A thruster is held on a narrow post above a plastic deck. This piece fills the gap between post and deck and steadies the post.
- The post's base is 43 mm from the thruster's axis; the deck's face is 55 mm from it.
- The base measures 40 mm across the axis, from 1 mm on one side to 39 mm on the other, and 16 mm along it.
- Two M5 screws come through the deck into the post, 22 and 33 mm from the axis, midway along the 16 mm.
- Worst load: a hand pressing with 100 N toward the deck, 125 mm along the axis from the post.
- A float's wall runs parallel to the axis, 56 mm from it on the post's wider side.
- Pool water. Three a year.

The hand makes 100 × 0.125 = 12.5 N m, which tries to tip the post over its 16 mm side. Standing on the deck with a lever of 8 mm, its edge would press with about 1,560 N. The screws carry that force with or without a foot, but a foot 42 mm long along the thruster spreads it over more of the deck.

The gap sets the thickness at 12 mm, which is a stock sheet. I rout the piece from polypropylene: it is cheap, doesn't corrode and needs no finish.

Across the axis it runs from -13 to 39 mm. That supports the whole post and leaves 17 mm to the float. Two plain 5.5 mm holes pass the screws, so they clamp deck, foot and post together and the foot needs no fixing of its own. The corners have a 2 mm radius.

The part in CadQuery (millimetres):

```python
"""Post foot. Lies between post and deck; the post's screws pass through it.
X runs across the thruster's axis, from the axis toward the post's wider side; Y along it, from the post's middle; Z from the deck's face toward the post."""

import cadquery as cq

CLEAR = {2.5: 2.7, 3: 3.4, 4: 4.5, 5: 5.5}
SHEET = 12
POST_FOOT = (-13, 39)
POST_SCREWS = (22, 33)
FOOT_W = 42  # the plate that a post stands on

toe, heel = POST_FOOT
foot = (
    cq.Workplane("XY")
    .center((toe + heel) / 2, 0)
    .rect(heel - toe, FOOT_W)
    .extrude(SHEET)
    .edges("|Z")
    .fillet(2)
)
screws = (
    cq.Workplane("XY")
    .pushPoints([(u, 0) for u in POST_SCREWS])
    .circle(CLEAR[5] / 2)
    .extrude(SHEET)
)

result = foot.cut(screws)
```
